Inside a small stepper motor, a spacer sits on the shaft at each end of the rotor and carries axial force between rotor and ball bearing. The shaft there is 4.98 mm. From the bearing's face to the rotor's face is 2.0 mm.

The bearing's inner ring is 9.2 mm across; the shield and outer ring beyond it stand still and must not be touched. The rotor's bore has its edge broken to 5.6 mm, and the rotor contains a strong magnet whose field should stay in its own core. Axial force reaches 175 N, made up of thrust and preload. Retaining compound is on the shaft during assembly. Two go into each motor, 3,000 a year.

This is a plain ring, turned, reamed and parted from 6061 bar, then faced to its 2 mm length. Aluminium is not magnetic, so it gives the rotor's field no short path into the bearing.

The bore is 5 H7, which slides over the 4.98 mm shaft and leaves room for the compound. Its edges are chamfered 0.3 mm, to start easily on the shaft.

The outside is 7.5 mm. That keeps it 0.85 mm inside the edge of the inner ring all round, safely away from the shield. The contact face from 5.6 to 7.5 mm has an area of 19.5 mm², so 175 N presses with 9 MPa, which is little for this alloy.

CAD program (FreeCAD, mm):

```python
"""Spacer."""

import FreeCAD as App
import Part
from FreeCAD import Vector

EDGE = 0.3                                  # broken edges and lead-ins
JOURNAL_D = 5                               # the bore, reamed H7 for the shaft
SPACER_D, SPACER_L = 7.5, 2                                   # outside and length


def ring(bore, outside, length):
    return Part.makeCylinder(outside / 2, length).cut(Part.makeCylinder(bore / 2, length))


spacer = ring(JOURNAL_D, SPACER_D, SPACER_L)
bore_edges = [e for e in spacer.Edges
              if isinstance(e.Curve, Part.Circle) and abs(e.Curve.Radius - JOURNAL_D / 2) < 1e-6]
spacer = spacer.makeChamfer(EDGE, bore_edges)

result = spacer
Part.show(result)
```
